Owners or repairers reach a floor robot's 200 g battery through an opening in its belly, 10 mm above the floor, and this part closes it and holds the pack up. From the centre of the battery bay (x rearward, y to the robot's right), the opening runs x ±34.5 and y ±38.5 mm, with an extension for the plug from x -7.5 to 34.5 out to y 48; the belly is 2.2 mm thick. Beside the bay, shelves recessed by that thickness reach out to y ±48.5, from x -16 to -7 on the left and to 0.5 on the right, with posts for 2.9 mm screws at (-11.5, ±44); the pack's underside is to lie 3 mm above the belly's face. Nothing may hang below the belly, which rubs over sills; 50,000 a year.

Sills scrape past, so the outside must be one flat face level with the belly. A 2.2 mm ABS plate, as thick as the belly itself, fills the opening with 0.3 mm of gap all round.

- Two ears reach onto the shelves and are the only places where the plate bears upward. The screws go there, clear of the cells.
- Screw heads sink into recesses 6 mm wide and 1 mm deep, which leaves 1.2 mm of plastic under them. That calls for flat wafer heads.
- A rib 0.8 mm high and 1.4 mm wide runs round inside the bay's edge. The pack stands on it, 3 mm above the belly's face, and it stiffens the plate. Its rear leg is wider, 4 mm, because the cells end 3 mm short of the bay's wall and the pack has 0.5 mm of play each way. A leg of 1.4 mm would hold only 0.4 mm of the cells, and once a bump slid the pack forward, its rear would drop 0.8 mm onto the plate. The wider leg holds 3 mm of them, and still 2.5 mm after such a bump.
- The plate also covers the plug's extension, so the plug can be pulled as soon as the hatch is off.

It has no undercuts, so a plain two-part mould makes it. The trade-off is the rear edge, which lies 46 mm behind the screws. The plate's stiffness alone is not enough to hold it. Half the pack's weight, 1 N, rests up to 43 mm behind the screws on a section 86 mm wide and 2.2 mm thick (I = 76 mm⁴, E = 2300 MPa), and would bend it by 1 × 43³ / (3 × 2300 × 76) = 0.15 mm, or about 0.17 mm at the edge; a jolt of 5 g would make that 0.8 mm, and the ears' twist would add to it. The edge would then hang below the belly and could catch on a sill as the robot backs over it.

So two tongues, 10 mm wide and 1.5 mm thick, reach 1.5 mm over the belly's inner face and rest on it. The mould parts at their undersides. With the edge held, the jolt's 5 N, at most 6 mm ahead of it, bends the plate by only 5 × 40² × 6² / (3 × 2300 × 76 × 46) = 0.01 mm. The tongues stand at y ±21, between the inner and the outer cells, so that the edge hardly bows between or beside them. The hatch goes in tilted, tongues first, and swings up to its screws.

The tongues need two notches in the bay's rear wall, which are asked of the chassis's designer: 10.6 mm wide, centred at y ±21, right through the wall from the belly's inner face upward, and open at the wall's top, so that the chassis's mould needs no slide for them.

The model, in CadQuery:

```python
"""Battery hatch, at its place in the robot: the battery bay's centre is at x = -53, y = 0, and z = 0 is the floor under the robot."""

import cadquery as cq

WALL = 2.2
LARGE_HOLE = 3.2
SIDES = (-1, 1)  # left, right
BELLY = 10
FLOOR = BELLY + WALL


def both(points):
    """Points of the right side, and their like on the left."""
    return [(x, side * y) for side in SIDES for x, y in points]


BATTERY_X = (-87.5, -18.5)
BATTERY_Y = 38.5
PLUG_BAY = (-60.5, 48)
HATCH_SCREW = (-64.5, 44)
TONGUE_Y = 21  # the tongues rest on the belly's inner face and hold up the rear edge


def pad(x0, x1, y0, y1, start, end, corner=0):
    """A plate between the given sides, from start to end along Z."""
    plate = (
        cq.Workplane("XY", origin=((x0 + x1) / 2, (y0 + y1) / 2, start))
        .rect(abs(x1 - x0), abs(y1 - y0))
        .extrude(end - start)
    )
    return plate.edges("|Z").fillet(corner) if corner else plate


def battery_bay(grow=0):
    """The pack's room, and on its right that of its plug."""
    rear = BATTERY_X[1] + grow
    pack = pad(BATTERY_X[0] - grow, rear, -BATTERY_Y - grow, BATTERY_Y + grow, BELLY, FLOOR, 2 + grow)
    plug = pad(PLUG_BAY[0] - grow, rear, 0, PLUG_BAY[1] + grow, BELLY, FLOOR, 2 + grow)
    return pack.union(plug)


def hatch_ear(side, end, grow=0):
    x, y = HATCH_SCREW
    return pad(x - 4.5 - grow, end + grow, side * (BATTERY_Y - 4), side * (y + 4.5 + grow), BELLY, FLOOR, 3 + grow)


hatch = (
    battery_bay(-0.3)
    .union(hatch_ear(-1, HATCH_SCREW[0] + 4.5, -0.3))
    .union(hatch_ear(1, PLUG_BAY[0] + 8, -0.3))
)

rim = pad(BATTERY_X[0] + 2, BATTERY_X[1] - 2, 2 - BATTERY_Y, BATTERY_Y - 2, FLOOR, FLOOR + 0.8, 2).cut(
    pad(BATTERY_X[0] + 3.4, BATTERY_X[1] - 6, 3.4 - BATTERY_Y, BATTERY_Y - 3.4, FLOOR, FLOOR + 0.8, 1)
)  # wider at the rear, where the cells end short of the wall
hatch = hatch.union(rim)

for side in SIDES:
    hatch = hatch.union(
        pad(BATTERY_X[1] - 2.2, BATTERY_X[1] + 1.5, side * TONGUE_Y - 5, side * TONGUE_Y + 5, FLOOR, FLOOR + 1.5)
    )

# screw holes, with their heads sunk into the underside
underside = cq.Workplane(cq.Plane(origin=(0, 0, BELLY), xDir=(1, 0, 0), normal=(0, 0, -1)))
hatch = hatch.copyWorkplane(underside).pushPoints(both([HATCH_SCREW])).cboreHole(LARGE_HOLE, 6, 1)

result = hatch
```
